A drone's right wing plugs onto a carbon tube, which slides in a glass-fibre sleeve of 27 mm outside diameter. In a 3 g pull-up the tube's end pries down on the wing with about 700 N. This part must carry that force from the sleeve into the main spar.

Take the sleeve's axis at the inboard face of a plywood rib as datum. There the spar's rear face is 17.3 mm ahead; inboard it moves away by 1 mm in 10. The skins' inner faces are 25.4 mm above and 16.0 mm below. Relative to the wing's chord plane, the sleeve rises 2° toward the root. A torque tube passes 19 mm behind the axis and must stay free. The next rib is almost 150 mm inboard. Everything is bonded before the wing closes. Yearly need: 100.

The force has to get from a round sleeve into a flat, swept spar, between two curved skins. One solid block that touches all of them does this with glue alone. At 100 a year I print it in PA12 powder, since the skin curves, the sweep and the tilted bore would take several set-ups on a mill.

It is 20 mm long and lies against the rib. Its face on the spar is about 42 mm high, so 700 N over some 830 mm² is 0.84 MPa in shear. The sleeve's axis lies about 18 mm behind that face, so the force also turns the block, with 700 × 18 = 12,600 N mm. The two skins, 42 mm apart, hold that with 300 N each, about 0.4 MPa over 700 mm² of glue. The bore is 27.2 mm, a 0.1 mm glue line all round, and follows the sleeve's 2° tilt. Powder printing holds only about ±0.3 mm, so a bore can come out too tight: each block is tried on a sleeve and in its place in the wing, and sanded where it binds, before any glue.

The thinnest place is under the bore, about 2.3 mm. That is where the tube pries, and the skin, 0.8 mm of plastic, is too thin to back it. The bearing pressure is only 700 / (20 × 27) = 1.3 MPa, but this floor carries it like a sling: 350 N a side over 2.3 × 20 = 46 mm² is 7.6 MPa in tension, against some 45 MPa that printed PA12 bears. Behind, the block ends 17.5 mm from the axis, 1.5 mm clear of the torque tube.

CAD program (CadQuery, mm):

```python
"""Outer sleeve block right.

x = 0 is the drone's centre line, with the right wing at -x; y runs aft, and z up from the wing's chord plane.
The sleeve's axis meets the rib's inboard face at (-423.5, -32, 4.2).
"""

from math import cos, hypot, radians, tan
import cadquery as cq

BOND = 0.1  # glue line
HALF_SPAN, ROOT_X, DIHEDRAL = 1600, 130, 2
WING_Z, WING_TE = 360, 166  # chord plane at the centre line; the straight trailing edge
ROOT_CHORD, TAPER = 345, 0.092
LAND = 3
WING_SLOPES = {1: 10, -1: 4}  # the flat rear of the upper and the lower surface against the chord
JOINER_Y, JOINER_Z, JOINER_D = -32, 379, 25  # the main joiner
SLEEVE_WALL = 1
SLEEVE_BLOCK = 20
SPAR_THICK = 8
SPAR_ROOT_Y = -82
SPAR_SWEEP = 0.1
RIB = 3
ROOT_RIB = 6
RIB_X = 425


def wing_crest(x, side, out=0.0):
    """The crest curve of one surface of the wing, between its nose and its flat rear; out lays a skin on it."""
    chord = (ROOT_CHORD - TAPER * (x - ROOT_X)) * (1 - (x / (HALF_SPAN + 2)) ** 6) ** 0.44
    nose, tail = WING_TE - chord, WING_TE - LAND
    c, s = tail - nose, tan(radians(WING_SLOPES[side]))
    crest, rear = 0.54 * s * c + out, out / cos(radians(WING_SLOPES[side]))
    curve = [(nose + 0.32 * c, crest), (nose + 0.46 * c, crest), (nose + 0.6 * c, 0.4 * s * c + rear)]
    return [(y, side * z) for y, z in curve]


def section(x):
    """The room between the skins at x, from the crest to the flat rear."""
    upper, lower = wing_crest(x, 1, -BOND), wing_crest(x, -1, -BOND)
    return (
        cq.Workplane("YZ", origin=(-x, 0, 0))
        .bezier(lower)
        .lineTo(*upper[-1])
        .bezier(upper[::-1])
        .close()
        .val()
    )


def spar_face(x):
    """y of the spar's rear face at x, with the glue line."""
    start = ROOT_X + ROOT_RIB + 0.7
    return SPAR_ROOT_Y + SPAR_SWEEP * (x - start) + (SPAR_THICK + BOND) / 2 * hypot(1, SPAR_SWEEP)


x0, x1 = RIB_X - RIB / 2 - SLEEVE_BLOCK, RIB_X - RIB / 2
block = cq.Workplane(obj=cq.Solid.makeLoft([section(x1), section(x0)], True))

# From the spar to just behind the sleeve
rear_y = JOINER_Y + JOINER_D / 2 + 5
plan = (
    cq.Workplane("XY")
    .polyline([(-x1 - 5, spar_face(x1 + 5)), (-x0 + 5, spar_face(x0 - 5)), (-x0 + 5, rear_y), (-x1 - 5, rear_y)])
    .close()
    .extrude(60, both=True)
)

# The sleeve lies level, so it is tilted by the dihedral in the wing's frame
sleeve = (
    cq.Workplane("YZ", origin=(-x1 - 5, 0, 0))
    .moveTo(JOINER_Y, JOINER_Z - WING_Z)
    .circle(JOINER_D / 2 + SLEEVE_WALL + BOND)
    .extrude(x1 - x0 + 10)
    .rotate((0, 0, 0), (0, 1, 0), -DIHEDRAL)
)

result = block.intersect(plan).cut(sleeve)
```
